When a track's idler is struck, two nested springs give way by 40 mm and then must stop firmly. This part is the stop, and also keeps the inner spring from bowing.

Datum: the face on which the outer spring sits. Here the rear seat offers a round socket 48.8 mm wide and 10 deep, its floor level with the datum. At the far end a moving spigot with a flat face, 49 mm across with a 25 mm hole, rests 505 mm away. The inner spring has a 54 mm bore. A 24 mm tie rod runs through the middle and slides with the spigot.

Allow 200 kN at the stop, as a blow. It is dark, greasy and out of reach once built. 400 a year.

The stop has to fit between a 24 mm rod and a 54 mm spring, so it is a tube. A stock S355 size, 48.3 x 10 mm, leaves about 2 mm round the rod and nearly 3 mm inside the spring, close enough to guide it.

The length sets the recoil: 505 less 40 is 465 mm. Its section is 1,200 mm², so 200 kN gives 166 MPa, under half the yield. With a wall this thick, the tube would yield before it buckled at this length.

It stands in the socket, where a weld can hold it. The spigot's face covers the tube's whole end, so the blow lands on the full ring. Two square saw cuts make the part; they need to be square, or the blow would start on one edge.

CAD program (OpenSCAD, mm):

```openscad
// Spacer. Ends the recoil, and guides the inner spring.

$fn = 96;

RECOIL = 40;
SPRING_L = 530;
STEP_L = 10;
SPIGOT_L = 25;
SOCKET_DEEP = 10;
SPACER_D = 48.3;
SPACER_WALL = 10;
SPACER_L = SPRING_L - RECOIL - SPIGOT_L - STEP_L + SOCKET_DEEP;
eps = 0.01;

module spacer() {
    difference() {
        cylinder(d = SPACER_D, h = SPACER_L);
        translate([0, 0, -eps])
            cylinder(r = SPACER_D / 2 - SPACER_WALL, h = SPACER_L + 2 * eps);
    }
}

spacer();
```
